A PTFE packing seals the stem of a seacock, and this part presses on it. Take the packing's outer face as zero and measure outward.

The packing fills a box 13 mm in diameter and 2.5 mm deep, round a 9.94 mm stem that turns. Outside it the boss is tapped M14×1 up to its face at 7; the thread is full from 1.5 to 7. The lever's inner face is at 14.5, and a tab on the lever orbits the stem at 10.5 mm radius.

The owner must be able to take up at least 1 mm of packing wear with a thin spanner, without removing the lever. Sea water at 27.6 bar pushes back through the packing with about 150 N. The bilge is wet and salty. Please plan for 4,000 a year.

The take-up sets the lengths. A plain nose, 12.8 mm across and 2.5 mm long, can follow the packing into its box. Full thread runs from 3.1 to 7, so 3.9 mm is engaged and 1.6 mm of full thread remains below it. The hexagon starts at 8.5, 1.5 mm above the boss, so thread and hexagon run out almost together.

The hexagon is 4 mm high and ends 2 mm short of the lever. At 14 mm across flats its corners reach 8.1 mm radius, inside the orbiting tab. A neck of 12.5 mm between thread and hexagon gives the threading tool its run-out.

It is turned from 14 mm hexagon bar, so the flats need no milling. The bar is dezincification-resistant brass, CW602N, which turns well, and the 150 N load is small. C360 brass cuts a little more freely. But bare C360 can lose zinc in a salty bilge, and its thread would weaken out of sight in the boss. The nut should still be looked at whenever it is tightened.

The part in FreeCAD (millimetres):

```python
"""Gland nut, turned from hexagon bar in dezincification-resistant brass, CW602N."""

from math import cos, radians, sin, tan
import FreeCAD as App
import Part
from FreeCAD import Vector

STEM_BORE = 10
GLAND_D, GLAND_PITCH, GLAND_AF = 14, 1, 14  # M14x1
GLAND_NOSE, GLAND_NECK, GLAND_HEX, GLAND_LENGTH, GLAND_NECK_D = 2.5, 7, 8.5, 12.5, 12.5
PACKING_D = GLAND_D - GLAND_PITCH


def turned(profile):
    """The solid of revolution of a closed (radius, height) outline about the Z axis."""
    points = [Vector(x, 0, z) for x, z in profile]
    face = Part.Face(Part.makePolygon(points + points[:1]))
    return face.revolve(Vector(0, 0, 0), Vector(0, 0, 1), 360)


def hexagon(af, z, height):
    """A hexagonal prism that stands on z, with two of its corners on the X axis."""
    r = af / 2 / cos(radians(30))
    points = [Vector(r * cos(radians(a)), r * sin(radians(a)), z) for a in range(0, 360, 60)]
    return Part.Face(Part.makePolygon(points + points[:1])).extrude(Vector(0, 0, height))


def corner_line(af):
    """(radius, drop) at both ends of the 30 degree chamfer on a hexagon's corners."""
    r, reach = af / 2 - 0.2, af / 8
    return [(r, 0), (r + reach, reach * tan(radians(30)))]


def corner_chamfer(af, z, way=1):
    """The ring that this chamfer takes off a hexagon that ends at z; way -1 for an underside."""
    (r, _), (outer, drop) = corner_line(af)
    return turned([(r, z), (outer, z), (outer, z - way * drop)])


r, nose, neck = GLAND_D / 2, PACKING_D / 2 - 0.1, GLAND_NECK_D / 2
gland = hexagon(GLAND_AF, GLAND_HEX, GLAND_LENGTH - GLAND_HEX)
gland = gland.cut(corner_chamfer(GLAND_AF, GLAND_LENGTH))
gland = gland.cut(corner_chamfer(GLAND_AF, GLAND_HEX, -1))
gland = gland.fuse(turned([(0, 0), (nose, 0), (nose, GLAND_NOSE), (r, GLAND_NOSE + r - nose), (r, GLAND_NECK), (neck, GLAND_NECK), (neck, GLAND_HEX), (0, GLAND_HEX)]))
gland = gland.cut(Part.makeCylinder(STEM_BORE / 2, GLAND_LENGTH + 2, Vector(0, 0, -1)))

result = gland.removeSplitter()
Part.show(result)
```
